Two of these, 75 mm apart, grip the root of each carbon arm tube on a spraying drone; the tube is 40 mm outside and lies midway between two plates 49 mm apart. M4 screws come through both plates 24.5 mm to either side of the tube's axis, and at the inner position also on the axis, where they enter the tube's wall to key it; the part is fixed to the lower plate first, then the tube slides in and is gripped from above. At full thrust the tube bears on the outer one with 1.3 kN upward; a web between the pair stands 4.5 mm from the part's mid-plane, and 8,000 a year are needed, all alike.

Everything that grips lies in one profile, so I laser cut it from 7.94 mm 6061-T6 plate and drill the screw holes into its edges. The block is 58 mm wide and fills the 49 mm between the plates.

The bore is 40.1 mm, so the tube slides in, and a 4 mm slit on one side lets it close. The pinch bolt passes a 4.3 mm hole in the upper jaw and screws into the lower one. That jaw is threaded right through, so the same thread takes the foot screw from below.

The solid side has a blind M4 thread at top and bottom. Two more go through the 4.45 mm walls above and below the bore for the key screws. The outer clamps don't use them, but one piece then serves both places.

The tube's load spreads over 40 × 7.94 mm, so 1.3 kN presses on the carbon with about 4 MPa.

The model, in FreeCAD:

```python
"""Arm clamp, drawn lying flat: Y points up to the top plate, Z runs along the arm, and the tube's axis is at X = Y = 0."""

import FreeCAD as App
import Part
from FreeCAD import Vector

SIDES = (1, -1)
PITCH = {3: 0.5, 4: 0.7, 5: 0.8, 6: 1.0}
PLATE_GAP = 49
CLAMP_W = 58
CLAMP_T = 7.94
CLAMP_BOLT_Y = 24.5
CLAMP_SLIT = 4
CLAMP_PLAY = 0.1
TUBE_D = 40


def section(points):
    """Half the section (radius, z) of a round piece."""
    corners = [Vector(r, 0, z) for r, z in points]
    return Part.Face(Part.makePolygon([*corners, corners[0]]))


def hole(at, along, d, depth):
    return {"at": tuple(at), "along": tuple(along), "d": d, "depth": depth}


def tapped(at, along, size, depth, through=False):
    """A tapped hole; a blind one is drilled three pitches deeper than its thread."""
    pitch = PITCH[size]
    return hole(at, along, round(size - pitch, 1), depth + 3 * pitch + (size if through else size / 3)) | {"tap": size, "tap_depth": depth + 2 * pitch * through}


def drill(shape, holes):
    """Cuts holes into a shape: the depth is that of the drill's point, and threads stand at their major diameter."""
    for h in holes:
        d, point = h["d"], 0.3 * h["d"]
        steps = [(h["tap"] / 2, 0), (h["tap"] / 2, h["tap_depth"]), (d / 2, h["tap_depth"])] if "tap" in h else [(d / 2, 0)]
        profile = section([(0, -1), (steps[0][0], -1), *steps[1:], (d / 2, h["depth"] - point), (0, h["depth"])])
        tool = profile.revolve(Vector(0, 0, 0), Vector(0, 0, 1), 360)
        tool.Placement = App.Placement(Vector(*h["at"]), App.Rotation(Vector(0, 0, 1), Vector(*h["along"])))
        shape = shape.cut(tool)
    return shape


JAW, CLAMP_WALL = (PLATE_GAP - CLAMP_SLIT) / 2, (PLATE_GAP - TUBE_D) / 2
ARM_CLAMP_HOLES = [hole((CLAMP_BOLT_Y, PLATE_GAP / 2, CLAMP_T / 2), (0, -1, 0), 4.3, JAW + 2), tapped((CLAMP_BOLT_Y, -PLATE_GAP / 2, CLAMP_T / 2), (0, 1, 0), 4, JAW, through=True) | {"depth": JAW + 3.5},
                   *[tapped((-CLAMP_BOLT_Y, side * PLATE_GAP / 2, CLAMP_T / 2), (0, -side, 0), 4, 7) for side in SIDES],
                   *[tapped((0, side * PLATE_GAP / 2, CLAMP_T / 2), (0, -side, 0), 4, CLAMP_WALL, through=True) for side in SIDES]]


def arm_clamp_blank():
    blank = Part.makeBox(CLAMP_W, PLATE_GAP, CLAMP_T, Vector(-CLAMP_W / 2, -PLATE_GAP / 2, 0))
    blank = blank.makeFillet(2, [e for e in blank.Edges if abs(e.CenterOfMass.z - CLAMP_T / 2) < 0.01])
    blank = blank.cut(Part.makeCylinder((TUBE_D + CLAMP_PLAY) / 2, CLAMP_T + 2, Vector(0, 0, -1)))
    return blank.cut(Part.makeBox(CLAMP_W, CLAMP_SLIT, CLAMP_T + 2, Vector(0, -CLAMP_SLIT / 2, -1)))


clamp = drill(arm_clamp_blank(), ARM_CLAMP_HOLES)

result = clamp
Part.show(result)
```
